- Holds motor and gears in each foot of a toy robot; the same piece serves left and right. 120,000 a year.
- Datum: foot's middle x = 0, (y, z) with y back, z above the floor; mm.
- Lid: joins at x = 3; bosses 4.4 at (18, 31.2) and (7, 11.7), for two thread-forming screws 2.2 × 6.5, head 4.2, driven from the case's side. Its collar centres the motor's shaft end, and its bores carry the far ends of pins and axle.
- Motor: 15 × 20 × 25, face at x = 3, shaft at (−0.2, 24.7); rear boss 10 across, tags 7 above the shaft.
- Gears on 2 × 16 steel pins from x = −2.8: first at (9.3, 24.7), underside x = 5.1; second at (18, 20.7), underside x = 6.85. Tip radius 7.87.
- Axle: 2.5 journal at (22, 12). Wheel face at x = −14.5.
- Foot shell: sockets 3.55 at (13.5, 33) and (−14.3, 16), face x = −14.4.
- Load: 20 N on a wheel.

Gear centres 9.55 mm apart leave no room for fitting errors, so one moulding holds motor, pins and axle. It is an ABS tub with 1.5 mm walls.

- **Motor:** a pocket in the tub's floor with 0.15 mm of play at its mouth, closing to about 0.06 at the end. It steadies the rear; the lid's collar centres the shaft end. The end wall has a hole for the rear boss and a window for the tags.
- **Gear pins:** bores of 2.01 mm at their foot, in 3.9 mm bosses that end 0.2 mm under the first gear. The first gear's boss is cut flat beside the motor, at the pocket's draft, right up to its top, x = 4.9. If the flat ended at x = −2, the boss above it would stand just 0.04 mm from the motor, and overhang the flat by 0.2 mm, an undercut that locks the part on the mould's core. The full flat clears the motor by 0.3 mm at its face, and about 0.65 mm of wall remains beside the bore.
- **Second gear:** it sits higher, and a full boss under it would reach within 7.65 mm of the first gear's axis, where teeth sweep 7.87. So only a crescent on the far side supports it.
- **Axle:** a greased 2.6 mm bore, 2.8 mm long. With the wheel's overhang 20 N becomes about 24 N: 24 / (2.5 × 2.8) = 3.4 MPa.
- **Foot:** two 3.3 mm pegs drop into the sockets, so no screws are needed there.

The outer face is at x = −14.3, 0.2 mm from the wheel.

The model, in build123d:

```python
"""Gearbox case."""

import math
from collections import namedtuple
from build123d import *

WALL = 2
DRAFT = 1
PIN_DRAFT = 0.5
COVE = WALL / 2  # only a default radius; this part's walls meet inside in GEARBOX_WALL / 2
FLANK = Plane.YZ
FAR = 70
Screw = namedtuple("Screw", "d length head high pilot boss clear well sleeve floor")
SMALL = Screw(2.2, 6.5, 4.2, 1.83, 1.7, 4.4, 2.4, 4.8, 7.2, 1.5)
SPIGOT, LEAD_IN = 1, 0.4  # each boss enters its sleeve so far, and sets the halves to each other; the chamfer at the mouth of a bore


def tan(degrees):
    return math.tan(math.radians(degrees))


def polar(radius, degrees, centre=(0, 0)):
    return centre[0] + radius * math.cos(math.radians(degrees)), centre[1] + radius * math.sin(math.radians(degrees))


def oblong(u0, u1, v0, v1, r=0):
    return [(u0, v0, r), (u1, v0, r), (u1, v1, r), (u0, v1, r)]


def contour(outline, inset=0.0):
    """The closed wire of an outline, moved in by inset."""
    points = [Vector(p[0], p[1]) for p in outline]
    hand = math.copysign(1, sum(a.cross(b).Z for a, b in zip(points, points[1:] + points[:1])))
    corners = []
    for k, p in enumerate(points):
        a, b = (p - points[k - 1]).normalized(), (points[(k + 1) % len(points)] - p).normalized()
        p = p + Vector(-(a + b).Y, (a + b).X) * (hand * inset / (1 + a.dot(b)))
        if len(outline[k]) > 2 and outline[k][2]:
            r, half = max(outline[k][2] - inset * math.copysign(1, hand * a.cross(b).Z), 0.3), math.acos(a.dot(b)) / 2
            corners.append((p - a * r * math.tan(half), p + (b - a).normalized() * r * (1 / math.cos(half) - 1), p + b * r * math.tan(half)))
        else:
            corners.append((p,))
    edges = []
    for here, there in zip(corners, corners[1:] + corners[:1]):
        edges += [Edge.make_three_point_arc(*here)] if len(here) > 1 else []
        edges.append(Edge.make_line(here[-1], there[0]))
    return Wire(edges)


def pad(plane, side, outline, high, base=0.0, wall=0.0, draft=DRAFT, bevel=0.0, inset=0.0):
    """An outline raised from base to high on that side, leaning in by draft. With wall: the room inside it, open at the base."""
    levels = [(base - bool(wall), 0), (high - wall, 0)]
    if bevel:
        cut = max(bevel - 0.6 * wall, 0.3)
        levels[1:] = [(high - wall - cut, 0), (high - wall, cut)]
    wires = [plane.offset(side * h) * contour(outline, inset + wall + more + (h - base) * tan(draft)) for h, more in levels]
    if not draft and not bevel:
        return Solid.extrude(Face(wires[0]), plane.z_dir * side * (levels[1][0] - levels[0][0]))
    return Solid.make_loft(wires, ruled=True)


def blunted(solid, way, radius):
    """A pad with the edge of its end rounded; way points out of that end."""
    return solid.fillet(radius, solid.faces().sort_by(Axis((0, 0, 0), way))[-1].edges())


def rooted(ground, tower, radius=COVE):
    """Two bodies as one, with a radius where the tower rises from the ground."""
    whole = ground + tower
    return whole.fillet(radius, new_edges(ground, tower, combined=whole))


def pin(plane, at, start, end, d, draft=0.0):
    """A round pin or hole from one height to another; d holds at start, and it widens by draft."""
    foot = Plane(plane.from_local_coords((at[0], at[1], start)), x_dir=plane.x_dir, z_dir=plane.z_dir * math.copysign(1, end - start))
    long = abs(end - start)
    return Solid.make_cone(d / 2, d / 2 + long * tan(draft), long, foot) if draft else Solid.make_cylinder(d / 2, long, foot)


def lead_in(plane, at, mouth, out, d, deep=LEAD_IN):
    """The chamfer of a bore whose mouth lies at that height and opens toward out, 1 or -1."""
    return pin(plane, at, mouth - out * (deep + 0.1), mouth + out * 0.1, d - 0.2, 45)


def depth_under(room, plane, side, at, radius=1.0):
    """How high the room reaches over a small circle."""
    rays = [Axis(plane.from_local_coords(polar(radius, a, at[:2])), plane.z_dir * side) for a in (10, 130, 250)]
    return min(max((p - ray.position).dot(ray.direction) for p, _ in room.find_intersection_points(ray)) for ray in rays)


def posts(plane, side, fixings, end=FAR):
    return [pin(plane, f, f[2] + SPIGOT * (side < 0), side * end, f[3].boss if side > 0 else f[3].sleeve, PIN_DRAFT) for f in fixings]


def post_tips(plane, side, fixings):
    """What of the posts stands over the parting."""
    return posts(plane, side, [f for f in fixings if side * (f[2] + SPIGOT * (side < 0)) < 0], 0)


def wells(plane, fixings):
    return [pin(plane, f, f[2] - f[3].floor, -FAR, f[3].well, PIN_DRAFT) for f in fixings]


def pilots(plane, side, fixings, room):
    """Pilot holes, cored down to the wall."""
    return [pin(plane, f, f[2] - side * 0.5, side * min(depth_under(room, plane, side, f), side * f[2] + 9 * f[3].pilot), f[3].pilot + 0.06, -PIN_DRAFT) for f in fixings]


def screw_holes(plane, side, fixings, room):
    if side > 0:
        return pilots(plane, side, fixings, room)
    return [*wells(plane, fixings), *(pin(plane, f, f[2], f[2] - 4, f[3].clear) for f in fixings), *(pin(plane, f, f[2], f[2] + 2, f[3].boss + 0.2) for f in fixings),
            *(lead_in(plane, f, f[2] + SPIGOT, 1, f[3].boss + 0.2) for f in fixings)]


GEARBOX_HALF, GEARBOX_PEGS, GEARBOX_PEG = 14.3, [(13.5, 33), (-14.3, 16)], 3.4
CENTRES = 9.55
GEAR_FACE, OUTPUT_FACE, GEAR_GAP, FIRST_GEAR_X, SHAFT = 1.5, 3, 0.25, 5.1, 2
COMPOUND_LONG = GEAR_FACE + GEAR_GAP + OUTPUT_FACE + 0.1
AXLE_JOURNAL = 2.5
TYRE_D = 24
AXLE_Y = 22
AXLE = (AXLE_Y, TYRE_D / 2)
SECOND_GEAR = polar(CENTRES, 115, AXLE)
FIRST_GEAR = polar(CENTRES, 155, SECOND_GEAR)
MOTOR = polar(CENTRES, 180, FIRST_GEAR)
MOTOR_FACE, MOTOR_LONG, MOTOR_SECTION = 3, 25, oblong(-7.5, 7.5, -10, 10, 6)
GEARBOX_SPLIT, GEARBOX_WALL = FLANK.offset(MOTOR_FACE), 1.5
GEARBOX = [(-18.5, 12, 3), (2, 6.2, 10), (14, 1.8, 10), (32.2, 1.8, 10), (32.2, 19, 12), (26, 38, 5), (-10, 38, 6), (-18.5, 32, 4)]
GEARBOX_SCREWS = [(18, 31.2, 0, SMALL), (7, 11.7, 0, SMALL)]
GEAR_PIN_LENGTH = 16
GEAR_PIN_X = -2.8


def motor_section():
    return [(u + MOTOR[0], v + MOTOR[1], r) for u, v, r in MOTOR_SECTION]


def gearbox_skin(side):
    high = GEARBOX_HALF - side * MOTOR_FACE
    with BuildPart() as skin:
        add(blunted(pad(GEARBOX_SPLIT, side, GEARBOX, high, draft=PIN_DRAFT + 0.2), (side, 0, 0), 2))
        add([pin(GEARBOX_SPLIT, p, side * (high + 4), side * (high - 1), GEARBOX_PEG - 0.1, PIN_DRAFT) for p in GEARBOX_PEGS])
        if side < 0:
            cradle = blunted(pad(GEARBOX_SPLIT, -1, motor_section(), MOTOR_LONG + GEARBOX_WALL, high - 1, draft=PIN_DRAFT + 0.2, inset=-GEARBOX_WALL - 0.2), (-1, 0, 0), 1)
            foot = pad(GEARBOX_SPLIT, -1, motor_section(), high, high - 1.3, inset=-GEARBOX_WALL - 1.05)
            add(rooted(foot, cradle, GEARBOX_WALL / 2))
    return skin.part


side = -1

high, under = GEARBOX_HALF - side * MOTOR_FACE, FIRST_GEAR_X - 0.2 - MOTOR_FACE
thrust = [(p, FIRST_GEAR_X + COMPOUND_LONG + GEAR_GAP + x - MOTOR_FACE) for p, x in ((FIRST_GEAR, 0), (SECOND_GEAR, GEAR_FACE + GEAR_GAP))]  # the lid's bosses over the gears
with BuildPart() as room:
    add(blunted(pad(GEARBOX_SPLIT, side, GEARBOX, high, wall=GEARBOX_WALL, draft=PIN_DRAFT + 0.2), (side, 0, 0), GEARBOX_WALL / 2))
    plain = room.part
    add(posts(GEARBOX_SPLIT, side, GEARBOX_SCREWS), mode=Mode.SUBTRACT)
    if side > 0:
        collar = pin(GEARBOX_SPLIT, MOTOR, 0.05, 12, 8.8, PIN_DRAFT) - pad(GEARBOX_SPLIT, 1, oblong(MOTOR[0] + 1.2, MOTOR[0] + 9, 10, 40), 13, -1)
        add(collar - pin(GEARBOX_SPLIT, MOTOR, 0, 13, 6.1, -PIN_DRAFT), mode=Mode.SUBTRACT)  # the collar centres the motor
        add([pin(GEARBOX_SPLIT, p, x, 12, 4.2, DRAFT) for p, x in thrust], mode=Mode.SUBTRACT)
    else:
        add(pin(GEARBOX_SPLIT, AXLE, 2.8 - high, -high, AXLE_JOURNAL + 2.6, PIN_DRAFT), mode=Mode.SUBTRACT)
with BuildPart() as part:
    add(gearbox_skin(side))
    add(room.part, mode=Mode.SUBTRACT)
    add(post_tips(GEARBOX_SPLIT, side, GEARBOX_SCREWS))
    if side < 0:
        add([pin(GEARBOX_SPLIT, p, under, 1 - high, 3.9, PIN_DRAFT) for p in (FIRST_GEAR, SECOND_GEAR)])
        add(pin(GEARBOX_SPLIT, SECOND_GEAR, under - 0.5, under + GEAR_FACE + GEAR_GAP, 3.8, -PIN_DRAFT) - pin(GEARBOX_SPLIT, FIRST_GEAR, 0, 9, 2 * CENTRES, PIN_DRAFT))  # a crescent that bears the second gear
        add([pin(GEARBOX_SPLIT, p, GEAR_PIN_X - MOTOR_FACE, 9, SHAFT + 0.01, PIN_DRAFT) for p in (FIRST_GEAR, SECOND_GEAR)], mode=Mode.SUBTRACT)
        add(pad(GEARBOX_SPLIT, -1, motor_section(), MOTOR_LONG, -under - 0.1, draft=PIN_DRAFT + 0.05, inset=-0.32), mode=Mode.SUBTRACT)  # runs past the top of the first gear's boss, whose flat then leaves no undercut
        add([pin(GEARBOX_SPLIT, MOTOR, -20, -30, 10.2), pad(GEARBOX_SPLIT, -1, oblong(MOTOR[0] - 3.6, MOTOR[0] + 3.6, MOTOR[1] + 3, MOTOR[1] + 8.6), 30, 24, draft=0)], mode=Mode.SUBTRACT)
    else:
        add([pin(GEARBOX_SPLIT, p, GEAR_PIN_X + GEAR_PIN_LENGTH + 0.2 - MOTOR_FACE, 0, SHAFT + 0.05) for p in (FIRST_GEAR, SECOND_GEAR)], mode=Mode.SUBTRACT)
        add([lead_in(GEARBOX_SPLIT, p, x, -1, SHAFT + 0.05, 0.3) for p, x in thrust], mode=Mode.SUBTRACT)
    add([*screw_holes(GEARBOX_SPLIT, side, GEARBOX_SCREWS, plain), pin(GEARBOX_SPLIT, AXLE, 0, side * 20, AXLE_JOURNAL + 0.1)], mode=Mode.SUBTRACT)

result = part.part
```
